This is the piston of a small double-acting air gripper. It drives a 6 mm rod upward to open the jaws and downward to close them, 5 mm each way.

All heights are in mm above the gripper's base. The 20 mm bore is finished from 9.5 to 20.4; above that it is 19.7, and below it widens to 21. From the roof at 22.3 a boss of 10.6 diameter hangs down to 14.2, and its face is the upper stop. The cap below reaches 6.3, except for a well of 10.5 diameter whose floor, at 2.4, is the lower stop. With the piston down, the rod's end is at 5.3; it has an M3 thread.

Switches outside the cylinder must sense the piston at about 8 when down and 13 when up. The air is filtered, up to 8 bar. The bore also takes 247 N of side load from the rod. We build 1,500 a year.

Everything on this piece is round, so I turn it from 7075-T6 bar, with lands, grooves and socket in one chucking, and anodise it.

The lands are 19.7 mm and stay 0.15 mm clear of the bore. A PTFE ring in a 2.5 mm groove carries the side load instead: 247 / (20 x 2.4) = 5 MPa. The seal groove lies above it, so the seal travels from 12.8 to 19.8 mm, always in the finished bore. The lowest groove takes a ring magnet in two halves, glued in, because a whole ring would not pass the 17 mm rim below it or the land above. It is centred at 7.95 mm when down.

A recess of 11.5 mm diameter swallows the roof boss, and its floor meets the boss after 5 mm. Below, a 9.5 mm hub reaches down to the well's floor. The crown has a 0.6 mm chamfer, because the bore above 20.4 is no wider than the lands.

The rod sits in a sealed socket, held by a countersunk M3 screw. Around that screw the hub lands on only 24 mm², about 10 MPa at 8 bar, so the air needs throttling.

The part in OpenSCAD (millimetres):

```openscad
// Piston: z from the underside of its rim, 6.6 above the gripper's base when down; the hub reaches below z = 0.

$fn = 96;

LEAD = 0.3;  // lead-in of holes and shaft ends
CLEAR = 3.4;  // ISO 273 clearance hole for M3
CHAMBER_Z = 24;
BORE = 20;
ROD_D = 6;
PISTON_STROKE = 5;
ENTRY_D = 21;
BUSH_L = 6;
BUSH_SUNK = 0.2;
SLIDING_DEPTH = 1.32;  // pneumatic glands, 12 to 14% squeeze as coated
SLIDING_W = 2;
STATIC_DEPTH = 0.8;
STATIC_W = 1.3;
WEDGE_CLEAR = 0.3;  // from CHAMBER_Z up to the head on the rod's upper end when down; the rod's length counts from there
ROD_L = 19;
PISTON_Z = 6.6;  // above the base when closed
PISTON_PLAY = 0.3;
LAND = 0.8;  // the lands stay clear of the bore
CROWN_CHAMFER = 0.6;  // clears the step at the end of the bore when open
HUB_D = 9.5;
HUB_H = 4.2;
RECESS_D = 11.5;
RIM_D = 17;
RIM_H = 0.6;
MAGNET_SEAT_D = 14;
MAGNET_SEAT_W = 1.5;
BAND_SEAT_D = 16.85;  // groove for a guide ring of stock 2.5 x 1.55 strip, with room for the coats
BAND_SEAT_W = 2.5;
PISTON_SINK_D = 7;
BUSH_Z = CHAMBER_Z - BUSH_SUNK - BUSH_L;
ROD_GROOVE_Z = BUSH_Z - LAND - SLIDING_W;
BOSS_Z = ROD_GROOVE_Z - LAND;
PISTON_D = BORE - PISTON_PLAY;
SKIRT_Z = RIM_H + MAGNET_SEAT_W;
BAND_Z = SKIRT_Z + LAND;
PISTON_GROOVE_Z = BAND_Z + BAND_SEAT_W + LAND;
PISTON_H = PISTON_GROOVE_Z + SLIDING_W + LAND;
RECESS_Z = BOSS_Z - PISTON_STROKE - PISTON_Z;
WEDGE_Z = CHAMBER_Z + WEDGE_CLEAR;
SOCKET_Z = WEDGE_Z - ROD_L - PISTON_Z;
SOCKET_GROOVE_Z = RECESS_Z - LAND - STATIC_W;


// The profile of an outside groove in a piece that fits the bore or its entry.
module ring_groove(root_d, z, width) {
    translate([root_d / 2, z])
        square([(ENTRY_D - root_d) / 2, width]);
}


module piston() {
    rotate_extrude()
        difference() {
            polygon([
                // Outside, from the hub up to the crown
                [PISTON_SINK_D / 2, -HUB_H],
                [HUB_D / 2 - LEAD, -HUB_H],
                [HUB_D / 2, LEAD - HUB_H],
                [HUB_D / 2, 0],
                [RIM_D / 2, 0],
                [RIM_D / 2, RIM_H],
                [MAGNET_SEAT_D / 2, RIM_H],
                [MAGNET_SEAT_D / 2, SKIRT_Z],
                [PISTON_D / 2, SKIRT_Z],
                [PISTON_D / 2, PISTON_H - CROWN_CHAMFER],
                [PISTON_D / 2 - CROWN_CHAMFER, PISTON_H],

                // Recess for the roof boss, and the rod's socket
                [RECESS_D / 2 + LEAD, PISTON_H],
                [RECESS_D / 2, PISTON_H - LEAD],
                [RECESS_D / 2, RECESS_Z],
                [ROD_D / 2 + LEAD, RECESS_Z],
                [ROD_D / 2, RECESS_Z - LEAD],
                [ROD_D / 2, SOCKET_Z],

                // Screw hole, countersunk at 90 degrees from below
                [CLEAR / 2, SOCKET_Z],
                [CLEAR / 2, (PISTON_SINK_D - CLEAR) / 2 - HUB_H]
            ]);

            ring_groove(BAND_SEAT_D, BAND_Z, BAND_SEAT_W);
            ring_groove(BORE - 2 * SLIDING_DEPTH, PISTON_GROOVE_Z, SLIDING_W);

            // Seal groove of the socket
            translate([0, SOCKET_GROOVE_Z])
                square([ROD_D / 2 + STATIC_DEPTH, STATIC_W]);
        }
}


piston();
```
